In our servo's gear train, this pinion turns freely on a fixed, hardened 2 mm pin and passes 0.55 N m at stall. Its lower end rests on the gear beneath, at z = 0. The cover closes the space above at z = 7.95.

It is driven through a wheel 1.3 mm thick, fixed on its lowest 1.3 mm; the wheel has a 4.3 mm bore with 13 keys pointing inward. It drives a 43-tooth wheel, module 0.3, 25 degrees, shift -0.5, at 8.4 mm centre distance, between z = 1.55 and 4.75. Speed is about 750 rpm, in grease, from -40 to +85 C. Clearance on the pin adds to the play at the servo's output, so keep it small. Yearly need: 1,500.

The centre distance leaves 13 teeth: 2 × 8.4 / 0.3 - 43. With a shift of +0.5 the root is 3.45 mm across, so 0.7 mm of steel stays round the bore. The tooth force is 0.55 / 0.00195 = 280 N, some 970 MPa at the root with a form factor of 0.3. Hence 16MnCr5, turned, reamed, hobbed, case-hardened and ground.

The hob runs straight through the wheel's seat, which it could not do with the wheel in place. There the same teeth are shortened to 4.31 mm, fill the spaces between the wheel's keys and centre it with 0.01 mm of interference. The full teeth form the shoulder that it stops against.

A 3.3 mm hub, thinner than the root so that the hob clears it, carries on to 0.1 mm below the cover. The long bore steadies the gear and holds it down. It is lapped to 2.015 mm after hardening.

The part in CadQuery (millimetres):

```python
"""Third pinion. Here z counts from the servo's bottom face: the pinion's lower end, z = 0 in the brief, is at z = 24.55."""

import math
import cadquery as cq

UPPER_SEAM = 32.5
MOUTH = 0.1
STAGE_4 = (0.3, 13, 43, 0.5)
PRESSURE_ANGLE = 25
PINION_ADDENDUM = 0.9
PINION_BACKLASH = 0.01

REAR_PIN = (2, 16, 1.8)
RUNNING_FIT = 0.015  # the gears' bores are sized last, by lapping
END_PLAY = 0.1
WHEEL_Z, WHEEL_T = (22.65, 23.6, 24.55, 26.1), (0.7, 0.7, 1.3, 3.2)
PINION_OVERRUN = 0.1
WHEEL_PRESS = 0.01

module, teeth, _, shift = STAGE_4
tip = module * (teeth + 2 * shift + 2 * PINION_ADDENDUM) / 2
root = module * (teeth + 2 * shift - 2.5) / 2

bore, hub, seat = (REAR_PIN[0] + RUNNING_FIT) / 2, 3.3 / 2, (4.3 + WHEEL_PRESS) / 2
wheel_z, step = WHEEL_Z[2], WHEEL_Z[2] + WHEEL_T[2]
top, high = WHEEL_Z[3] + WHEEL_T[3] + PINION_OVERRUN, UPPER_SEAM - END_PLAY


def polar(radius, angle):
    return radius * math.cos(angle), radius * math.sin(angle)


def half_tooth(radius):
    """Half the angle that an involute tooth covers at a radius."""
    pressure = math.radians(PRESSURE_ANGLE)
    roll = math.acos(min(module * teeth / 2 * math.cos(pressure) / radius, 1))
    thick = module * (math.pi / 2 + 2 * shift * math.tan(pressure)) - PINION_BACKLASH
    return thick / (module * teeth) + math.tan(pressure) - pressure - math.tan(roll) + roll


def tooth_gaps(low, top):
    """The gaps between the teeth, from one level to another."""
    past = tip + 0.02
    foot = max(root + module / 4, module * teeth / 2 * math.cos(math.radians(PRESSURE_ANGLE)))
    middle, pitch = (foot + past) / 2, 2 * math.pi / teeth

    # Involute spur teeth with rounded roots, the first on +x
    gaps = cq.Workplane("XY", origin=(0, 0, low)).circle(2 * past).moveTo(*polar(foot, -half_tooth(foot)))
    for k in range(teeth):
        angle = k * pitch
        gaps = (
            gaps.threePointArc(polar(middle, angle - half_tooth(middle)), polar(past, angle - half_tooth(past)))
            .threePointArc(polar(past, angle), polar(past, angle + half_tooth(past)))
            .threePointArc(polar(middle, angle + half_tooth(middle)), polar(foot, angle + half_tooth(foot)))
            .threePointArc(polar(root, angle + pitch / 2), polar(foot, angle + pitch - half_tooth(foot)))
        )
    return gaps.close().extrude(top - low)


# A hub for the pin, and a pinion whose teeth are shortened where its wheel sits
section = [
    (bore, wheel_z),
    (seat - 0.05, wheel_z),
    (seat, wheel_z + 0.15),
    (seat, step),
    (tip, step),
    (tip, top),
    (hub, top),
    (hub, high),
    (bore + MOUTH, high),
    (bore, high - MOUTH),
]

pinion = cq.Workplane("XZ").polyline(section).close().revolve(360, (0, 0), (0, 1))
pinion = pinion.cut(tooth_gaps(wheel_z, top))

result = pinion
```
